Needed: a holder for the control radio's antenna at the tail of a small quadcopter, 3,000 a year.

The antenna is a rod lying crosswise, with a sleeve 3.6 mm in diameter and 32 mm long. Its lead, 1.1 mm thick, leaves at the middle, towards the top. The rod's axis lies 11.1 mm behind two knurled posts and 2.3 mm above the plate on which they stand. The posts are 3.5 mm in diameter and 16.9 mm apart. The plate is 1.5 mm thick and ends 2.6 mm behind them, with a round notch of 4.5 mm radius between, centred 0.8 mm behind them.

The rod is pushed in from the side and must stay put by itself, as must the holder. Both should survive a bump. Another part begins 9.8 mm above the plate. Rubber-like plastics cannot be printed at the maker's.

Everything here is held by grip, and the tail gets bumped, so I use TPU. It is moulded, as printing is ruled out.

A collar 7.5 mm high sits on the plate and grips the posts with 3.3 mm bores. Behind the plate's end, two lugs 7 mm wide reach back to the rod, with 9 mm between them for its lead. Their bores are 3.4 mm for a 3.6 mm sleeve. A 1.2 mm slit under each bore lets it open as the rod slides in. The rod goes in with its lead pointing down, so that the lead passes through the first lug's slit, and is turned half round once the lead is between the lugs.

The lugs reach down 1.5 mm, level with the plate's lower face, and a tongue fills the plate's notch.

The mould parts through the middle of the rod's bore, and the outer walls draft 1 degree both ways from there. The bores, the slits, the tongue and the step behind the plate stay straight. Pockets in the collar and lugs keep the sections thin, so that they cool evenly.

CAD program (build123d, mm):

```python
"""Antenna holder.

x = 0 is midway between the posts, y runs rearward with the posts at y = 70.2, and z = 0 is the plate's upper face.
"""

import math
from build123d import *

HEIGHT = 23  # length of the cut between the lugs, ample to run out behind them
PLATE = 1.5


def both_sides(*points):
    return [(side * x, y) for x, y in points for side in (1, -1)]


TAIL_SCREW = (8.45, 70.2)
TAIL_NOTCH = (0, 71, -4.5)
POST_D = 3.5
MOUNT_DRAFT = 1
GRIP_D = POST_D - 0.2  # bore that grips a knurled standoff
MOUNT_CORNER = 3.5
HOLDER_HALF, HOLDER_H, HOLDER_FRONT, HOLDER_STEP, HOLDER_BACK = 11.5, 7.5, 66.5, 73, 76.3
HOLDER_POCKET = (9.6, 5.8, 6.5)  # cores out the collar
LUG_W, LUG_BACK, LUG_ROUND, LUG_SLIT = 7, 85.6, 3.3, 1.2
LUG_POCKET, LUG_POCKET_Y = (3.6, 3.6, 7), 76.3  # cores out each lug from below
DIPOLE_AT = (81.3, 2.3)
DIPOLE_D = 3.6
DIPOLE_GRIP = DIPOLE_D - 0.2


def coring(width, length, depth):
    with BuildPart(mode=Mode.PRIVATE) as core:
        for z in (0, depth):
            draft = z * math.tan(math.radians(MOUNT_DRAFT))
            with BuildSketch(Plane.XY.offset(z)):
                RectangleRounded(width - 2 * draft, length - 2 * draft, 1 - draft)
        loft(ruled=True)
    return core.part


with BuildPart() as holder:
    with BuildSketch(Plane.XY.offset(DIPOLE_AT[1])) as plan:
        with Locations((0, HOLDER_FRONT)):
            Rectangle(2 * HOLDER_HALF, LUG_BACK - HOLDER_FRONT, align=(Align.CENTER, Align.MIN))
        fillet(plan.vertices().group_by(Axis.Y)[0], MOUNT_CORNER)
        with Locations((0, HOLDER_BACK)):
            Rectangle(2 * (HOLDER_HALF - LUG_W), HEIGHT, align=(Align.CENTER, Align.MIN), mode=Mode.SUBTRACT)
    extrude(amount=HOLDER_H, both=True, taper=MOUNT_DRAFT)
    with BuildSketch(Plane.YZ) as side:
        Polygon((HOLDER_FRONT, 0), (HOLDER_STEP, 0), (HOLDER_STEP, -PLATE), (LUG_BACK, -PLATE), (LUG_BACK, HOLDER_H), (HOLDER_FRONT, HOLDER_H), align=None)
        fillet(side.vertices().group_by(Axis.X)[-1], LUG_ROUND)
        with Locations(DIPOLE_AT):
            Circle(DIPOLE_GRIP / 2, mode=Mode.SUBTRACT)
            Rectangle(LUG_SLIT, HOLDER_H, align=(Align.CENTER, Align.MAX), mode=Mode.SUBTRACT)
    extrude(amount=2 * HOLDER_HALF, both=True, mode=Mode.INTERSECT)
    with Locations(*both_sides(TAIL_SCREW)):
        Hole(GRIP_D / 2)
    with BuildSketch():  # the tongue that fills the bottom plate's notch
        with Locations((0, TAIL_NOTCH[1] + PLATE)):
            SlotCenterToCenter(2 * PLATE, -2 * TAIL_NOTCH[2] - 0.5, rotation=90)
        split(bisect_by=Plane.XZ.offset(-HOLDER_STEP))
    extrude(amount=-PLATE)
    with Locations((0, (HOLDER_FRONT + HOLDER_BACK) / 2, HOLDER_H)):
        add(coring(*HOLDER_POCKET), rotation=(180, 0, 0), mode=Mode.SUBTRACT)
    with Locations(*both_sides((HOLDER_HALF - LUG_W / 2, LUG_POCKET_Y))), Locations((0, 0, -PLATE)):
        add(coring(*LUG_POCKET), mode=Mode.SUBTRACT)

result = holder.part
```
